A 3 mm crankshaft stands upright through a thin frame plate and drives two wings at up to 1,800 rpm. Design what carries its bearings. The datum is the shaft's axis at the plate's underside.

- Plate: 2 thick, with a reamed 10 mm hole on the axis and M2 threads at 8 on each side.
- Bearings: two flanged ball bearings, 3 x 8 x 3, with flanges 9.2 across and 0.6 thick. They go in from opposite ends and must be in line.
- A wheel below has its top face at -1; a crank above has its lower face at +7.2. Neither may touch a bearing's outer ring.
- A gear 24.6 across turns on an axis 24 away, between heights 3 and 6.
- The rods load the shaft with 18 N, reversing every beat.
- Two housings a year.

The bearings should sit as far apart as the gap between wheel and crank allows. I make the housing 6.5 mm high, with each flange outside on an end face. The flanges then reach from -0.6 to 7.1 mm, just clear of both neighbours.

The plate is too thin to hold two bearings in line, so one turned piece does it. The 7.99 mm bore runs straight through and is cut in the same chucking as the 9.97 mm spigot, so the shaft stands true to the plate's reamed hole.

A flange 22 mm across and 2 mm thick takes the two M2 screws. The passing gear's edge is 11.7 mm from the axis, which leaves 0.7 mm. Above the flange the body is 11 mm across, enough to back the upper bearing's rim. The piece is 6061, with walls of 1 to 1.5 mm round the bearings.

The part in CadQuery (millimetres):

```python
"""Crank housing."""

import cadquery as cq

CLEAR = {2: 2.2, 2.5: 2.7, 3: 3.4, 4: 4.5, 6: 6.6, 8: 9, 12: 13}  # clearance holes by thread
SEAT = 0.01  # interference under the outer ring of a flanged ball bearing: reamed K7
SLIP = 0.03  # play of a spigot or a plain bearing
LEAD_IN = 0.3  # chamfer on small fits
FRAME_T = 2
CRANK_BEARING = (3, 8, 3)
HOUSING_D, HOUSING_BODY, HOUSING_SPIGOT, HOUSING_H = 22, 11, 10, 6.5
HOUSING_SCREWS = [(-8, 0), (8, 0)]  # M2


spigot = cq.Workplane("XY").circle((HOUSING_SPIGOT - SLIP) / 2).extrude(FRAME_T).edges("<Z").chamfer(LEAD_IN)
flange = (
    cq.Workplane("XY", origin=(0, 0, FRAME_T))
    .circle(HOUSING_D / 2)
    .extrude(FRAME_T)
    .edges(">Z")
    .chamfer(LEAD_IN)
)
body = cq.Workplane("XY", origin=(0, 0, 2 * FRAME_T)).circle(HOUSING_BODY / 2).extrude(HOUSING_H - 2 * FRAME_T)

housing = (
    spigot.union(flange)
    .union(body)
    .faces(">Z")
    .workplane(origin=(0, 0, 0))
    .hole(CRANK_BEARING[1] - SEAT)  # for two MF83 bearings
    .pushPoints(HOUSING_SCREWS)
    .hole(CLEAR[2])
)

result = housing
```
